Design the cross-beam of a fast gantry. An 80 kg carriage runs along its front, and the whole gantry accelerates at 0.7 g, so mass counts.

Datum: middle of the back face; all sizes in mm.
- Feet: flat pads against the back. M12 bolts at ±910 and ±1070 sideways, dowels of 10 at ±990, all at heights ±75. A switch lead passes at ±990, height 0.
- Rails: size 25, 1840 long, M6 at 60, at heights ±140, seated 140 ahead of the back. They need a side shoulder.
- Rack: 1720 long, on the top face at height 160; M6 at 180 pitch, 130 ahead of the back.
- End stops: M8 at ±970, heights ±140, in the rail plane.
- Cable tray: M6 in the back at ±143, ±429 and ±715, height 100.
- Covers limit the length to ±1130.

Dusty workshop. 150 a year, without costly tooling.

Low mass with two rail seats far apart suggests a channel: a thin back, with a thick lip for each rail. Cast in A356 it comes out in one piece with its ribs. Sand casting suits 150 a year, since one core forms the whole inside.

The lips are 40 x 28 mm. They alone give 4.4 x 10⁷ mm⁴, so 785 N in the middle of the 1980 span between the feet's dowels bends the beam about 0.04 mm.

The back is 14 mm thick. Four lands of 24 mm lie under the feet's bolts and dowels, so that M12 gets 20 mm of thread in soft aluminium. Seven ribs, 12 mm thick at 286 pitch, tie back and lips together. Round openings of 150 lighten the six bays between them.

Walls have 1.5 degrees of draft and 6 mm fillets. Back, rail face, top and underside carry about 4 mm of stock. Milling them leaves 3 mm shoulders outside the rails. The beam is 2200 long.

The part in CadQuery (millimetres):

```python
"""Beam. A ribbed channel with round openings. Both rails lie against shoulders on its lips; the rack lies on the upper lip.
The origin is the middle of the finished back face; x runs sideways, y up the beam's height, and z ahead, toward the rails."""

import math
import cadquery as cq

BACK = (0, 1, 0)
UP = (0, 0, 1)
DOWN = (0, 0, -1)
SIDES = (1, -1)
PITCH = {3: 0.5, 4: 0.7, 5: 0.8, 6: 1.0, 8: 1.25, 10: 1.5, 12: 1.75, 24: 3.0}


class Screws:
    def __init__(self, d, length, way, points):
        self.d, self.length, self.way, self.points = d, length, way, points


def grid(xs, ys, zs):
    return [(x, y, z) for x in xs for y in ys for z in zs]


def row(count, pitch, centre=0):
    return [centre + (k - (count - 1) / 2) * pitch for k in range(count)]


class Guide:
    def __init__(self, w, h, pitch, screw, screw_length, sunk, block_w, block_h, block_l, holes, tapped):
        self.w, self.h, self.pitch = w, h, pitch
        self.screw, self.screw_length, self.sunk = screw, screw_length, sunk
        self.block_w, self.block_h, self.block_l = block_w, block_h, block_l
        self.holes, self.tapped = holes, tapped


WORK_WIDTH = 1500
X_OVERTRAVEL = 50
GIRDER_TOP = 1000
Y_GUIDE = Guide(28, 26, 80, 8, 25, 12, 60, 45, 97, 40, 10)  # HG30
X_GUIDE = Guide(23, 22, 60, 6, 25, 9, 48, 40, 84, 35, 8)  # HG25
X_RAIL = 1840
RACK = 24
RACK_HOLE_PITCH = 180
RACK_HOLE_BACK = 8
X_RACK = 1720


def rail_screws(guide, length):
    return Screws(guide.screw, guide.screw_length, UP, grid(row(length // guide.pitch + 1, guide.pitch), [0], [guide.h - guide.sunk]))


def rack_screws(length):
    return Screws(6, 30, UP, grid(row(round(length / RACK_HOLE_PITCH), RACK_HOLE_PITCH), [RACK_HOLE_BACK], [RACK - 7]))


Y_RAIL_X = 985
RAIL_SEAT = (40, 25)
BEAM_BACK, BEAM_Z = 2410, 1490
FOOT = (Y_RAIL_X, BEAM_BACK, GIRDER_TOP + RAIL_SEAT[1] + Y_GUIDE.block_h)
UPRIGHT_THICK = 20
BEAM_MIDDLE = BEAM_Z - FOOT[2]
BEAM_BOLTS = Screws(12, 40, BACK, grid(row(2, 160, 5), [UPRIGHT_THICK], row(2, 150, BEAM_MIDDLE)))
DOWEL = 10
DOWELS = grid([5], [UPRIGHT_THICK], row(2, 150, BEAM_MIDDLE))
SWITCH_WAY = (5, UPRIGHT_THICK, BEAM_MIDDLE)  # the X switch's lead goes through beam and upright here
BUFFER_LONG = 40
BEAM_LENGTH, BEAM_HIGH, BEAM_DEEP, BEAM_WALL, BEAM_LIP, BEAM_LIP_DEEP = 2200, 320, 140, 14, 40, 28
BEAM_SHOULDER, BEAM_RIB, BEAM_RIB_DEEP, BEAM_PAD, BEAM_OPENING = 3, 12, 110, 24, 150
BEAM_BAY, BEAM_DRAFT, BEAM_FILLET, BEAM_STOCK = 286, 1.5, 6, 4
BEAM_LAND, BEAM_LAND_LONG, BEAM_LAND_FLANK = 48, 200, 30  # the back is BEAM_PAD thick only on a land under each row of the feet's bolts
BEAM_PARTING, BEAM_MOUTH, BEAM_SLOPE = BEAM_DEEP + BEAM_SHOULDER + BEAM_STOCK, BEAM_HIGH - 2 * BEAM_LIP, 2 * math.tan(math.radians(BEAM_DRAFT))
X_RAILS = row(2, BEAM_HIGH - BEAM_LIP)
X_RACK_BACK = BEAM_DEEP - 2
X_STOP = (50, 65, 8, 300)  # angle: foot, upright, wall, length
X_STOP_SCREWS = Screws(8, 25, UP, grid([20], X_RAILS, [X_STOP[2]]))
X_TRAY_SHEET = 3
X_TRAY_SCREWS = Screws(6, 16, BACK, grid(row(6, BEAM_BAY), [X_TRAY_SHEET], [100]))
WING = 110
X_STOP_X = WORK_WIDTH / 2 + X_OVERTRAVEL + WING + BUFFER_LONG


def moved(screws, place):
    """The same set of screws, seen from the frame in which `place` is given."""
    seen = lambda p: (place * cq.Location(cq.Vector(*p))).toTuple()[0]
    way = cq.Vector(*seen(screws.way)) - cq.Vector(*seen((0, 0, 0)))
    return Screws(screws.d, screws.length, way.toTuple(), [seen(p) for p in screws.points])


def handed(screws, side, origin=(0, 0, 0)):
    """A set that is given on the right, about `origin`, on either side of the machine."""
    flip = lambda v: (side * v[0], v[1], v[2])
    return Screws(screws.d, screws.length, flip(screws.way), [flip([a + b for a, b in zip(p, origin)]) for p in screws.points])


def block(x0, x1, y0, y1, z0, z1):
    return cq.Workplane("XY", origin=(x0, y0, z0)).box(x1 - x0, y1 - y0, z1 - z0, centered=False)


def bores(body, way, points, d, depth):
    inward = cq.Vector(*way) * -1
    drills = [cq.Solid.makeCylinder(d / 2, depth, cq.Vector(*p), inward) for p in points]
    return body.cut(cq.Workplane(obj=cq.Compound.makeCompound(drills)))


def tap(body, *sets, spare=2):
    """Thread to `spare` past the screw's tip, and the tap drill three pitches further."""
    for s in sets:
        body = bores(body, s.way, s.points, s.d, s.length + spare)
        body = bores(body, s.way, s.points, core(s.d), s.length + spare + 3 * PITCH[s.d])
    return body


def core(d):
    return round(d - PITCH[d] + 0.01, 1)


def beam_place():
    return cq.Location((0, BEAM_BACK, BEAM_Z), (1, 0, 0), 90)


def x_rail_places():
    """On the beam."""
    return [cq.Location((0, y, BEAM_DEEP)) for y in X_RAILS]


def x_rack_place():
    return cq.Location((0, BEAM_HIGH / 2, X_RACK_BACK), (1, 0, 0), -90)


def x_stop_places():
    return [cq.Location((s * X_STOP_X, 0, BEAM_DEEP), (0, 0, 1), 90 - 90 * s) for s in SIDES]


def on_beam(points, side):
    """Holes of a foot's upright, seen from the beam."""
    holes = Screws(BEAM_BOLTS.d, BEAM_BOLTS.length, BEAM_BOLTS.way, points)
    return moved(handed(holes, side, FOOT), beam_place().inverse)


def drafted(w, h, x, z0, z1, radius=0):
    """A block or pocket that is w by h at z1 and narrows down to z0."""
    less = (z1 - z0) * BEAM_SLOPE
    taper = (
        cq.Workplane("XY", origin=(x, 0, z0))
        .rect(w - less, h - less)
        .workplane(offset=z1 - z0)
        .rect(w, h)
        .loft(ruled=True)
    )
    return taper.edges("not >Z").fillet(radius) if radius else taper


def beam_outside():
    """The beam as it leaves the sand, with stock on its back and its rail face; the parting is the rail face."""
    under = BEAM_DEEP - BEAM_LIP_DEEP
    return (
        drafted(BEAM_LENGTH, BEAM_HIGH + 2 * BEAM_STOCK, 0, under, BEAM_PARTING)
        .union(drafted(BEAM_LENGTH - (BEAM_PARTING - under) * BEAM_SLOPE, BEAM_MOUTH + 2 * BEAM_WALL + 2, 0, -BEAM_STOCK, under))
        .edges("|X")
        .filter(lambda e: abs(e.Center().z - under) < 0.01 and abs(e.Center().y) < BEAM_MOUTH / 2 + BEAM_WALL + 2)
        .fillet(BEAM_FILLET)
    )


def beam_hollow():
    """What the core keeps free: the channel, the bays between its ribs, and their openings; the end bays leave the lands for the bolts."""
    between_ribs = BEAM_MOUTH - (BEAM_PARTING - BEAM_RIB_DEEP) * BEAM_SLOPE
    last_rib = 3 * BEAM_BAY + BEAM_RIB / 2
    hollow = drafted(BEAM_LENGTH + 100, BEAM_MOUTH, 0, BEAM_RIB_DEEP, BEAM_PARTING)
    for x in row(6, BEAM_BAY):
        opening = cq.Solid.makeCone(BEAM_OPENING / 2, BEAM_OPENING / 2 + 0.6, BEAM_WALL + BEAM_STOCK, cq.Vector(x, 0, -BEAM_STOCK))
        hollow = hollow.union(drafted(BEAM_BAY - BEAM_RIB, between_ribs, x, BEAM_WALL, BEAM_RIB_DEEP, BEAM_FILLET))
        hollow = hollow.union(cq.Workplane(obj=opening))
    for s in SIDES:
        hollow = hollow.union(drafted(400, between_ribs, s * (last_rib + 200), BEAM_WALL, BEAM_RIB_DEEP, BEAM_FILLET))

    lands = [(x + s * BEAM_LAND_LONG / 2, y) for s in SIDES for x, y, _ in on_beam(BEAM_BOLTS.points[:2], s).points]

    def round_land(edge):
        c = edge.Center()
        return abs(c.z - BEAM_WALL) < 0.01 and any(
            abs(c.x - x) < BEAM_LAND_LONG and abs(c.y - y) < BEAM_LAND / 2 + 1 for x, y in lands
        )

    return (
        hollow.cut(
            cq.Workplane("XY", origin=(0, 0, BEAM_WALL))
            .pushPoints(lands)
            .slot2D(BEAM_LAND_LONG + BEAM_LAND, BEAM_LAND)
            .extrude(BEAM_PAD - BEAM_WALL, taper=BEAM_LAND_FLANK)
        )
        .edges()
        .filter(round_land)
        .fillet(BEAM_FILLET)
    )


to_beam = beam_place().inverse
part = (
    beam_outside()
    .cut(beam_hollow())
    .intersect(block(-BEAM_LENGTH, BEAM_LENGTH, -BEAM_HIGH / 2, BEAM_HIGH / 2, 0, BEAM_DEEP + BEAM_SHOULDER))
    .cut(block(-BEAM_LENGTH, BEAM_LENGTH, X_RAILS[0] - X_GUIDE.w / 2, X_RAILS[1] + X_GUIDE.w / 2, BEAM_DEEP, BEAM_DEEP + BEAM_SHOULDER))
)
part = tap(part, *[moved(rail_screws(X_GUIDE, X_RAIL), place) for place in x_rail_places()], moved(rack_screws(X_RACK), x_rack_place()))
part = tap(part, *[moved(X_STOP_SCREWS, place) for place in x_stop_places()], moved(X_TRAY_SCREWS, to_beam * cq.Location((0, BEAM_BACK, BEAM_Z))))
for s in SIDES:
    part = tap(part, on_beam(BEAM_BOLTS.points, s), spare=6)
    part = bores(part, DOWN, on_beam(DOWELS, s).points, DOWEL - 0.02, UPRIGHT_THICK + BEAM_PAD)
    part = bores(part, DOWN, on_beam([SWITCH_WAY], s).points, 18, UPRIGHT_THICK + BEAM_PAD)

result = part
```
